- Outer shield of a block of four SFP+ ports, two by two, on a switch's board. It holds the inner sheets and earths the block to the front wall.
- Datum: board top, the block's middle, its mouth; y runs inward, mm.
- Ports 14 x 8.95 (SFF-8432) at x ±7.125, with a 6.8 band between the rows and 0.25 sheets between and below them.
- Front wall at y 1.5-2.3, bare window 30.05 x 26.5, centred at z 12.6.
- The inner sheets have tabs 3 wide at y 11, 18, 25, 32: upward at x 0; sideways at z 0.13, 9.33 and 15.88. The lowest sheet comes from below.
- Connectors inside reach y 55.5 and z 24.2.
- Plated holes 1.3 at x ±14.25, y 14.5, 28.5, 40, 50; board 1.6 thick.
- Modules give off heat; air blows across. 8,000 a year.

It must spring, solder and conduct, so I choose nickel silver strip, 0.25 mm, which needs no plating. A progressive die pierces it and folds roof, sides and back from one piece. Two ports, three sheets and the band make it 28.75 x 25.2 mm outside.

The window leaves 0.65 mm all round. Fourteen fingers, six in the roof and four in each side, are cut free and bent so that the wall presses them back 0.3 mm. A finger is 1.6 mm wide with 7.9 mm from its root to its crest, so it pushes with 125,000 x 1.6 x 0.25³ x 0.3 / (4 x 7.9³) = 0.5 N. A strip of 0.7 mm stays in front of them, so that a module can't catch their tips.

Slots 3.2 mm wide take the inner sheets' tabs. The lowest ones are open at the bottom edge, since the floor comes from below. Eight legs reach 1 mm through the board for soldering. Rows of 2.5 mm holes let the air across.

The model, in CadQuery:

```python
"""Cage shell."""

import cadquery as cq

PRESS = 0.3
CAGE_T = 0.25
CAGE_R = 0.25
SFP_W = 14
SFP_H = 8.95
BAND_H = 6.8
CAGE_W, CAGE_H = 2 * SFP_W + 3 * CAGE_T, 2 * SFP_H + BAND_H + 2 * CAGE_T
SFP_X = [s * (SFP_W + CAGE_T) / 2 for s in (-1, 1)]
BAND_Z = CAGE_T + SFP_H + BAND_H / 2
CAGE_L = 56
TAB_W = 3
TAB_Y = (11, 18, 25, 32)
TAB_PLAY = 0.1
CAGE_VENT_Y, CAGE_VENT_D = (19, 24, 38, 43, 48), 2.5
LEG_W = 1
LEG_L = 2.6
LEG_Y = (14.5, 28.5, 40, 50)
CAGE_PLAY = 0.65
FINGER_W = 1.6
FINGER_X = (-4, 0, 4)
FINGER_Y = 0.7
LEAF_GAP = 0.3
LEAF_R = 0.5
PANEL_FINGER = [(10, 0), (9, 0), (2.1, CAGE_PLAY + PRESS), (1.2, 0.35)]  # from root to tip; it presses on the front wall's window
SIDES = (-1, 1)


def block(x, y, z):
    """A box between two values on each axis."""
    size = [abs(b - a) for a, b in (x, y, z)]
    return cq.Workplane().box(*size, centered=False).translate((min(x), min(y), min(z)))


def about(size, middle=0):
    return middle - size / 2, middle + size / 2


def folded(plane, points, t, r):
    """The section of a bent sheet, from its middle line."""
    points = [cq.Vector(*p) for p in points]
    normals = [cq.Vector(a.y - b.y, b.x - a.x).normalized() for a, b in zip(points, points[1:])]

    def edge(offset):
        """Start, three points of each bend's arc, and end of one side of the sheet."""
        line = [points[0] + normals[0] * offset]
        for p, n1, n2 in zip(points[1:], normals, normals[1:]):
            turn = 1 if n1.cross(n2).z > 0 else -1
            centre = p + (n1 + n2) * (turn * (r + t / 2) / (1 + n1.dot(n2)))
            line += [centre - n * (turn * (r + t / 2) - offset) for n in (n1, (n1 + n2).normalized(), n2)]
        return line + [points[-1] + normals[-1] * offset]

    left, right = edge(t / 2), edge(-t / 2)[::-1]
    section = cq.Workplane(plane).moveTo(left[0].x, left[0].y)
    for line in (left, right):
        section = section.lineTo(line[0].x, line[0].y) if line is right else section
        for i in range(1, len(line) - 1, 3):
            start, middle, end = line[i:i + 3]
            section = section.lineTo(start.x, start.y).threePointArc((middle.x, middle.y), (end.x, end.y))
        section = section.lineTo(line[-1].x, line[-1].y)
    return section.close()


def make_leaf(width, line):
    return folded("YZ", line, CAGE_T, LEAF_R).extrude(width / 2, both=True)


def leaves(body, places, width, front, line):
    """Springs of the cage, cut free as far as "front" and bent along a line; z points out of the sheet's middle."""
    leaf = make_leaf(width, line).val()
    window = block(about(width + 2 * LEAF_GAP), (front, line[0][0]), about(CAGE_T)).val()
    for place in places:
        body = body.cut(cq.Workplane(obj=window.moved(place)))
        body = body.union(cq.Workplane(obj=leaf.moved(place)))
    return body


t, m, side, top = CAGE_T, CAGE_T / 2, (CAGE_W - CAGE_T) / 2, CAGE_H - CAGE_T / 2
slot = lambda y: about(TAB_W + 2 * TAB_PLAY, y)

shell = folded("XZ", [(-side, 0), (-side, top), (side, top), (side, 0)], t, CAGE_R).extrude(-(CAGE_L - 1))
shell = shell.union(
    folded("YZ", [(CAGE_L - 1, top), (CAGE_L + m, top), (CAGE_L + m, 0)], t, CAGE_R)
    .extrude(CAGE_W / 2 - t - CAGE_R, both=True)
)
for s in SIDES:
    for y in LEG_Y:
        shell = shell.union(block(about(t, s * side), about(LEG_W, y), (-LEG_L, 0)))
for y in TAB_Y:  # slots for the tabs of divider, separator and floor
    shell = shell.cut(block(about(t + 2 * TAB_PLAY), slot(y), about(t, top)))
    for z in (BAND_Z - (BAND_H - t) / 2, BAND_Z + (BAND_H - t) / 2, m):
        shell = shell.cut(block(about(CAGE_W), slot(y), about(t + TAB_PLAY, z)))
shell = shell.cut(
    cq.Workplane("XY", origin=(0, 0, CAGE_H))
    .pushPoints([(x, y) for x in SFP_X for y in CAGE_VENT_Y])
    .circle(CAGE_VENT_D / 2)
    .extrude(-t)
)
shell = shell.cut(
    cq.Workplane("YZ")
    .pushPoints([(y, BAND_Z + dz) for y in CAGE_VENT_Y for dz in (-8, 0, 8)])
    .circle(CAGE_VENT_D / 2)
    .extrude(CAGE_W / 2, both=True)
)
roof = [cq.Location((x + dx, 0, top)) for x in SFP_X for dx in FINGER_X]
walls = [cq.Location((s * side, 0, BAND_Z + dz), (0, s * 90, 0)) for s in SIDES for dz in (-10, -6, 6, 10)]
shell = leaves(shell, roof + walls, FINGER_W, FINGER_Y, PANEL_FINGER)

result = shell
```
